- Guides the telescoping aluminium sections of a hand-cranked lift mast.
- Track: 40 mm wide nominal, to ordinary extrusion tolerance; bare, run dry, often dusty or wet.
- Stud, measured from its shoulder face: 24 mm shoulder, 17.9 mm journal, circlip groove from 10.2 to 11.5 mm, end at 13 mm.
- The circlip is a DIN 471 for 18 mm shafts. It opens to 26.2 mm across in the pliers and is fitted from the stud's end.
- The track's side wall is 14.5 to 14.8 mm from the shoulder. The roller, not the stud, must touch it when the mast moves sideways.
- Radial load 2.2 kN, at up to about 25 mm/s of travel.
- 14 per lift, 2,100 a year.

Dry running on bare aluminium points to phenolic laminate. It needs no grease and is kinder to the track than a steel roller. It is turned from rod, which suits 2,100 a year without a mould.

The rim is 39.2 mm across, 0.8 under the nominal track, to leave room for a narrow extrusion. The bore is 18 mm and the hub 10 mm long. With its lead-in taken off, the bore bears at about 13 MPa under 2.2 kN.

The roller is 14 mm wide overall, which leaves 0.5 to 0.8 mm to the side wall. A recess 28 mm across and 4 mm deep takes the circlip, with room for the ring opened to 26.2. The stud's end stays 1 mm below the outer face, so the laminate meets the wall first. Rim edges have 1 mm chamfers.

CAD program (CadQuery, mm):

```python
"""Guide roller."""

import cadquery as cq

RING_ROOM = 28
ROLLER_D = 39.2
ROLLER_W = 14
ROLLER_HUB = 10
JOURNAL_D = 18


def make_guide_roller():
    """Its rim carries the mast's moment, its outer face the side play."""
    r, width = ROLLER_D / 2, ROLLER_W
    return (
        cq.Workplane("XZ")
        .polyline([
            (JOURNAL_D / 2, 0.5),
            (JOURNAL_D / 2 + 0.5, 0),
            (r - 1, 0),
            (r, 1),
            (r, width - 1),
            (r - 1, width),
            (RING_ROOM / 2, width),
            (RING_ROOM / 2, ROLLER_HUB),
            (JOURNAL_D / 2, ROLLER_HUB),
        ])
        .close()
        .revolve(360, (0, 0, 0), (0, 1, 0))
    )


result = make_guide_roller()
```
